We need the rear half of a flat cover that closes the step between a robot's round base and its narrower round tower. Radii are from the robot's vertical axis, angles from its front, heights from the cover's top face.

- Four M4 threaded standoffs carry it from below, at radius 201, at 105 and 165 degrees on both sides.
- The tower's wall, radius 177 to 180, ends 1 mm above it. The gap must not show.
- Frame uprights pass inside, out to radius 158.
- A trim ring with a 218 inside radius snaps over the outer edge. Its 0.7 mm bead catches 3.4 mm below the top face.
- The front half ends 0.5 mm ahead of the axis.

It bears only wiping by hand, with damp cloths, indoors. It is in plain view and matches white painted shells. Quantity: 200 a year.

The piece is flat and lightly loaded, so I cut it on a CNC router from 3 mm ABS sheet and paint it like the shells. A laser would melt the edges, and ABS gives off toxic fumes under it, hydrogen cyanide among them. No tool of its own is needed.

The inner radius is 165. That runs 15 mm in from the tower's outer face, which hides the gap, and still clears the uprights by 7 mm. The outer radius is 217.9, so the edge slips into the 218 trim ring. With 3 mm of thickness the ring's bead passes below the edge with 0.4 mm to spare and catches there.

Four 4.5 mm holes sit over the standoffs. At radius 201 the screws lie outside the tower's wall, where a driver reaches them. The straight ends stop 0.5 mm behind the axis, which leaves a 1 mm joint to the front half.

The part in CadQuery (millimetres):

```python
"""Deck rear. The origin is on the robot's axis, level with the cover's underside; X points to the front, and the top face is at Z = 3."""

from math import cos, radians, sin
import cadquery as cq


def polar(r, angle):
    return r * cos(radians(angle)), r * sin(radians(angle))


def both(points):
    """The points and their mirror images across the first axis."""
    return [(x, side * y) for x, y in points for side in (-1, 1)]


BASE_R, WALL, SEAM = 250, 3, 1
LINER_EDGE = (3, 32)
LINER_R = BASE_R - LINER_EDGE[1]
DECK_R = (165, LINER_R - 0.1)
DECK_SCREWS = both([polar(201, a) for a in (15, 75, 105, 165)])  # of both halves; the last four are this one's
CLEAR = {2: 2.4, 2.5: 2.9, 3: 3.4, 4: 4.5, 5: 5.5, 6: 6.6}  # ISO 273 clearance holes

front = (
    cq.Workplane("XY", origin=(-SEAM / 2, 0, 0))
    .box(BASE_R, 2 * BASE_R, WALL, centered=(False, True, False))
)
screw_holes = (
    cq.Workplane("XY")
    .pushPoints(DECK_SCREWS[-4:])
    .circle(CLEAR[4] / 2)
    .extrude(WALL)
)

result = (
    cq.Workplane("XY")
    .circle(DECK_R[1])
    .circle(DECK_R[0])
    .extrude(WALL)
    .cut(front)
    .cut(screw_holes)
)
```
